This foot carries a particle filter on a surface-mount gas line and leads the gas to the filter and back, at up to 10 bar and down to vacuum, with nitrogen, argon, oxygen or nitrogen trifluoride at 5 to 50 °C. Measured from the centre of its underside, the inlet port is at x = -10 mm and the outlet at +10, each between two M4 x 12 bolts at y = ±10.9 with 7 mm heads; the mating ports have a 7.8 x 1 mm counterbore with a 0.2 mm high bead of 5.8 diameter, and between the faces lie a 0.3 mm retainer and a soft steel gasket of 7.7 x 2.1 mm. At z = 20 a can of 22 mm outside and 20 inside and a sintered tube of 10 outside and 7 inside, both 316L, have to be joined to it for good without a leak or bypass, and gas crosses the tube inward; the outline is the 28.6 mm square of the 1.125 inch standard, wetted faces need Ra 0.25 µm, helium leakage must stay below 1e-9 mbar l/s, and 1,000 are built a year.

Gas has to come up outside the sintered tube and go down inside it, and every passage must be open to a straight drill. From the inlet, a slanted 3 mm hole meets a 3 mm riser at x = -7, which opens between tube and can. A central 4 mm bore takes the gas back down, and a slanted 3.5 hole leads it to the outlet. That hole leans 34 degrees, so it starts inside the seal's bead. The inlet's slanted drill starts on a 3.5 spot face, square to its axis.

The 22 mm neck matches the can for a butt weld and clears the bolt heads by 0.3. A 6.9 nipple, 3 high, centres the tube for its weld.

Each port repeats the counterbore and bead. The beads then stand 2 x 1 + 0.3 - 2 x 0.2 = 1.9 apart, and each sinks 0.1 into the 2.1 gasket.

The material is 316L, to weld to its like and be electropolished. The neck is turned on square bar, which leaves the 6.5 thick flange; ports are milled and passages drilled.

The model, in OpenSCAD:

```openscad
// Filter base.

$fn = 96;

EPS = 0.01;
EDGE = 0.3;
DRILL_ANGLE = 140;
WIDTH = 28.6;
FLANGE_T = 6.5;
PORT_X = 10;
BOLT_Y = 10.9;
BOLT_HOLE = 4.5;
SEAL_D = 7.8;
SEAL_DEPTH = 1;
PORT_D = 4.6;
PORT_DEPTH = 2;
// the W-seal bead on each port's floor; its burnishing to 300 HV is left out
BEAD_D = 5.8;
BEAD_W = 0.2;
BEAD_H = 0.2;
BEAD_FLANK = 0.6;
PASSAGE = 4;
SLANT_D = 3.5;
SIDE_PASSAGE = 3;
SLANT_Z = 1.3;
SPOT_DEPTH = 2;
MEET_Z = 16;
RISER_X = 7;
RISER_Z = 6;
FILTER_D = 22;
CORE_TOP = 20;
NIPPLE_H = 3;
ELEMENT_BORE = 7;

// Height of a drill's point.
function point(d) = d / 2 / tan(DRILL_ANGLE / 2);

// A drilled hole along +z, with its entry extended back from the origin.
module drill(d, depth, back = EPS) {
    rotate_extrude()
        polygon([[0, -back], [d / 2, -back], [d / 2, depth], [0, depth + point(d)]]);
}

// The counterbore of a port, with the bead on its floor.
module seal() {
    r = BEAD_D / 2;
    top = SEAL_DEPTH - BEAD_H;
    rotate_extrude()
        polygon([
            [0, -EPS],
            [SEAL_D / 2, -EPS],
            [SEAL_D / 2, SEAL_DEPTH],
            [r, SEAL_DEPTH],
            // from the bead's outer edge down its flank into the bore
            [r, top],
            [r - BEAD_W, top],
            [r - BEAD_W - BEAD_FLANK, top + BEAD_FLANK],
            [0, top + BEAD_FLANK]
        ]);
}

// A W-seal port: counterbore with its bead, and bore.
module port() {
    seal();
    drill(PORT_D, PORT_DEPTH);
}

// A passage drilled aslant from the floor of a port to a little past where it meets the next.
// The spot face in the port's floor lets its drill start square.
module slant(x, to_x, to_z, d = SLANT_D, spot = false) {
    run = [to_x - x, to_z - SLANT_Z];
    translate([x, 0, SLANT_Z])
        rotate([0, atan2(run[0], run[1]), 0]) {
            // a slanted drill enters through the counterbore
            drill(d, norm(run) + d / 4, back = d / 2);
            if (spot)
                translate([0, 0, -SLANT_D / 2])
                    cylinder(d = SLANT_D, h = SLANT_D / 2 + SPOT_DEPTH);
        }
}

module flange_holes() {
    for (x = [-PORT_X, PORT_X]) {
        translate([x, 0, 0])
            port();
        for (s = [-1, 1])
            translate([x, s * BOLT_Y, 0])
                drill(BOLT_HOLE, FLANGE_T + 0.3);
    }
}

module filter_holes() {
    slant(PORT_X, 0, MEET_Z);
    translate([0, 0, CORE_TOP + NIPPLE_H])
        rotate([180, 0, 0])
            drill(PASSAGE, CORE_TOP + NIPPLE_H - MEET_Z + 1);

    slant(-PORT_X, -RISER_X, RISER_Z, SIDE_PASSAGE, spot = true);
    translate([-RISER_X, 0, CORE_TOP])
        rotate([180, 0, 0])
            drill(SIDE_PASSAGE, CORE_TOP - RISER_Z);
}

module flange() {
    translate([-WIDTH / 2, -WIDTH / 2, 0])
        cube([WIDTH, WIDTH, FLANGE_T]);
}

// The filter's core and the chamfered nipple on top of it.
module core() {
    r = (ELEMENT_BORE - 0.1) / 2;
    top = CORE_TOP + NIPPLE_H;
    rotate_extrude()
        polygon([
            [0, 0],
            [FILTER_D / 2, 0],
            [FILTER_D / 2, CORE_TOP],
            [r, CORE_TOP],
            [r, top - EDGE],
            [r - EDGE, top],
            [0, top]
        ]);
}

difference() {
    union() {
        flange();
        core();
    }
    flange_holes();
    filter_holes();
}
```
